- The soft face that shuts a garden tap.
- Seat: flat brass with a 12 mm hole, its edge rounded 0.3 mm.
- Carrier: a brass cup, 16 mm inside and 3 mm deep. It presses the washer straight down without turning it on the seat. Its rim meets the seat under a hard hand.
- Held by a screw with a 4 mm shoulder; the underside of its head is 3.8 mm from the cup's floor.
- Normal closing ends with the cup's floor 3.6 mm from the seat.
- Shuts off water at 1.0 MPa and 45 °C, tested at 2 MPa.
- A householder replaces it when worn. 100,000 a year, plus spares.

A plain flat ring is enough, because the cup holds its edge and nothing scrubs it. It is die cut from EPDM sheet, which stands warm water, at 80 Shore A.

Outside it is 16 mm, to fill the cup. The 4 mm hole fits the screw's shoulder. Against the 12 mm seat hole with its rounded edge, that leaves a sealing land 1.7 mm wide.

The sheet is 4 mm thick. Normal closing squeezes it by 0.4 mm, or 10%. It stands 1 mm proud of the cup, so when the rim lands the squeeze is 25% and goes no further. The screw's head nips it by 0.2 mm, enough to hold it without dishing the face.

The model, in FreeCAD:

```python
"""Seat washer."""

import FreeCAD as App
import Part
from FreeCAD import Vector

SEAT_WASHER = (16, 4, 4)


def ring(outside, hole, thick):
    return Part.makeCylinder(outside / 2, thick).cut(Part.makeCylinder(hole / 2, thick))


result = ring(*SEAT_WASHER)
Part.show(result)
```
